Small shaft, high speed: it takes a belt's drive through a robot's wrist pivot to a mitre gear. Distances in mm from the gears' common apex, outward.

- Mitre gear: bore Ø8, back face at 23, with a shim of 0.1 to 0.5 behind it; key 2 × 2 × 8.
- Two bearings 10 × 22 × 6, at 27 to 33 and 59 to 65. A lip seal runs on Ø10 between them, at 35 to 42.
- Pulley: bore Ø10, at 68.5 to 78.5, behind a loose spacer; key 3 × 3 × 8.

Peak torque is 1.15 N m, reversing, at up to 4300 rpm. The belt pulls with about 135 N. The outer bearing is pressed on last, from the pulley's end, and the pulley must then slide on by hand. 300 a year.

The bores around it give the shaft its two diameters, and reversing torque on narrow keyways gives it its steel. 42CrMo4 is turned, and the two key seats are milled in one line. From 27 to 65 the shaft is then induction-hardened to at least 45 HRC and plunge-ground: turning leaves a fine spiral that would carry grease past the lip seal, and a soft track would wear.

The weakest section is the 8 mm end, where the key seat takes 1.2 mm. Counting only a 6.8 mm core, 1.15 N m gives 19 MPa. The key presses on its seat with about 40 MPa.

A collar 13 mm in diameter, from 23.3 to 27, separates gear and bearing. It sets the gear's place through the shim, and it is small enough to touch only the bearing's inner ring.

From 27 to 65 the shaft is a full 10 mm for both bearings and the seal. Beyond that it drops by 0.02 mm, so the outer bearing passes easily and the pulley slides on. It ends at 79.5, 1 mm past the pulley, with a 60° centre in that end face.

CAD program (build123d, mm):

```python
"""Bevel shaft."""

import math
from collections import namedtuple
from build123d import *

LEAD_IN = 0.5
PITCH = {3: 0.5, 4: 0.7, 5: 0.8, 6: 1, 8: 1.25, 10: 1.5, 12: 1.75, 20: 1.5, 32: 1.5, 40: 1.5}
TAP_DRILL = {3: 2.5, 4: 3.3, 5: 4.2, 6: 5, 8: 6.8, 10: 8.5, 12: 10.2, 20: 18.5}
WRIST_KEY, WRIST_KEY_SEAT, WRIST_KEY_LENGTH = {8: 2, 10: 3}, {8: 1.2, 10: 1.8}, 8  # DIN 6885 A, by the diameter of the shaft: under the mitre gears and the driven pulleys
BELT_Y = 73.5
MITRE_BACK = 23
TRUNNION_END = 62
SHIM = 0.3


def outline(points, radius=0):
    """A polygon; a point's third number, or else radius, rounds its corner."""
    with BuildSketch() as sketch:
        with BuildLine():
            Polyline([p[:2] for p in points], close=True)
        make_face()
        for p in points:
            if r := (p[2] if len(p) > 2 else radius):
                fillet(sketch.vertices().sort_by_distance((p[0], p[1], 0))[0], r)
    return sketch.sketch


def oblong(at, w, h, r, angle=0):
    with BuildSketch() as sketch:
        with Locations(at):
            SlotOverall(w, h, rotation=angle) if r >= h / 2 else RectangleRounded(w, h, r, rotation=angle) if r else Rectangle(w, h, rotation=angle)
    return sketch.sketch


def prism(sketch, plane, low, high):
    with BuildPart() as part:
        extrude(plane.offset(low) * sketch, high - low, dir=plane.z_dir)
    return part.part


def spun(points, plane=Plane.XY):
    """A section of (radius, height[, corner radius]) turned about the plane's normal."""
    with BuildPart() as part:
        revolve(Plane(plane.origin, plane.x_dir, -plane.y_dir) * outline(points), Axis(plane.origin, plane.z_dir))
    return part.part


Facing = namedtuple("Facing", "box z top")  # box: x0, y0, x1, y1, open all round
Bore = namedtuple("Bore", "d z top at cored lead fit clear", defaults=((0, 0), 0, LEAD_IN, False, 0))  # from a cored or earlier diameter; the cutter stays outside clear
Spigot = namedtuple("Spigot", "d outer z top at lead", defaults=((0, 0), LEAD_IN))  # cleared from d out to outer
Pocket = namedtuple("Pocket", "at w h r z top angle", defaults=(0,))
Rim = namedtuple("Rim", "at w h r z top")  # the outside of a piece that is milled from a block
Drilled = namedtuple("Drilled", "points d z top flat", defaults=(False,))  # full diameter down to z
Tapped = namedtuple("Tapped", "points m top depth through", defaults=(0,))  # through: length of a through hole
Reamed = namedtuple("Reamed", "points d top depth spare", defaults=(1.5,))  # spare: drilled beyond the reamer
CONE = math.tan(math.radians(20))  # a carbide drill's point


def drill_floor(f):
    """Where the full diameter of a tapping or reaming drill ends."""
    return f.top - (f.depth + f.spare if isinstance(f, Reamed) else (f.through or f.depth + 2 * PITCH[f.m]) + 0.5)


def cutter(f):
    """What a feature takes away, in its set-up's plane."""
    clear = f.top + 0.5
    if isinstance(f, Facing):
        x0, y0, x1, y1 = f.box
        return [prism(oblong(((x0 + x1) / 2, (y0 + y1) / 2), x1 - x0, y1 - y0, 0), Plane.XY, f.z, clear)]
    if isinstance(f, Rim):
        return [prism(oblong(f.at, f.w + 40, f.h + 40, 0) - oblong(f.at, f.w, f.h, f.r), Plane.XY, f.z, clear)]
    if isinstance(f, Pocket):
        return [prism(oblong(f.at, f.w, f.h, f.r, f.angle), Plane.XY, f.z, clear)]
    if isinstance(f, Spigot):
        r = f.d / 2
        wall = [(r - f.lead, clear), (r - f.lead, f.top), (r, f.top - f.lead)] if f.lead else [(r, clear)]
        return [Pos(*f.at) * spun([*wall, (r, f.z), (f.outer / 2, f.z), (f.outer / 2, clear)])]
    if isinstance(f, Bore):
        r = f.d / 2
        wall = [(r, f.top - f.lead), (r + f.lead, f.top), (r + f.lead, clear)] if f.lead else [(r, clear)]
        return [Pos(*f.at) * spun([(0, f.z), (r, f.z), *wall, (0, clear)])]
    if isinstance(f, Drilled):
        r = f.d / 2
        hole = spun([(0, f.z - r * CONE * (not f.flat)), (r, f.z), (r, clear), (0, clear)])
    else:
        r, core, floor = (f.m / 2, TAP_DRILL[f.m] / 2, drill_floor(f)) if isinstance(f, Tapped) else (f.d / 2, f.d / 2 - 0.1, drill_floor(f))
        end = [(0, floor), (r, floor)] if getattr(f, "through", 0) else [(0, floor - core * CONE), (core, floor), (core, f.top - f.depth), (r, f.top - f.depth)]
        hole = spun([*end, (r, clear), (0, clear)])
    return [Pos(*p) * hole for p in f.points]


def machine(setups):
    """Takes the features of each set-up off the part that is being built."""
    for plane, features in setups.values():
        add([plane * c for f in features for c in cutter(f)], mode=Mode.SUBTRACT, clean=False)


AHEAD = Plane.YZ


def stepped(outside, inside=(), edge=LEAD_IN):
    """A turned section from (diameter, from, to) steps outside and inside, with every standing edge broken."""
    corners = [(d / 2, z) for d, *ends in outside for z in ends] + ([(d / 2, z) for d, *ends in inside for z in ends][::-1] or [(0, outside[-1][2]), (0, outside[0][1])])
    points = []
    for a, b, c in zip(corners[-1:] + corners, corners, corners[1:] + corners[:1]):
        standing = (b[0] - a[0]) * (c[1] - b[1]) - (b[1] - a[1]) * (c[0] - b[0]) > 0.9 * math.dist(a, b) * math.dist(b, c)
        size = min(edge, math.dist(a, b) * 0.4, math.dist(b, c) * 0.4)
        toward = lambda p: tuple(u + (v - u) * size / math.dist(b, p) for u, v in zip(b, p))
        points += [toward(a), toward(c)] if standing and b[0] and size > 0.19 else [b]
    return points


TRUNNION_NOSE = MITRE_BACK + 4
TRUNNION_TOP = TRUNNION_END + 3
MITRE_KEY = 17.5
PULLEY_END = BELT_Y + 6
CENTRE_HOLE = 2.6
KEYS = ((8, MITRE_KEY), (10, BELT_Y))  # the shaft's diameter, and the key's middle
BEVEL_SHAFT = stepped([(8 - 0.01, 10, MITRE_BACK + SHIM), (13, MITRE_BACK + SHIM, TRUNNION_NOSE), (10, TRUNNION_NOSE, TRUNNION_TOP), (10 - 0.02, TRUNNION_TOP + 1, PULLEY_END)], edge=0.4)


def bevel_shaft_cuts():
    return {"key seats": (AHEAD, [Pocket((0, z), WRIST_KEY_LENGTH, WRIST_KEY[d], WRIST_KEY[d] / 2, d / 2 - WRIST_KEY_SEAT[d], d / 2, 90) for d, z in KEYS])}


with BuildPart() as part:
    add(spun(BEVEL_SHAFT))
    add(spun([(0, PULLEY_END - CENTRE_HOLE), (CENTRE_HOLE * math.tan(math.radians(30)), PULLEY_END), (0, PULLEY_END)]), mode=Mode.SUBTRACT)
    machine(bevel_shaft_cuts())

result = part.part
```
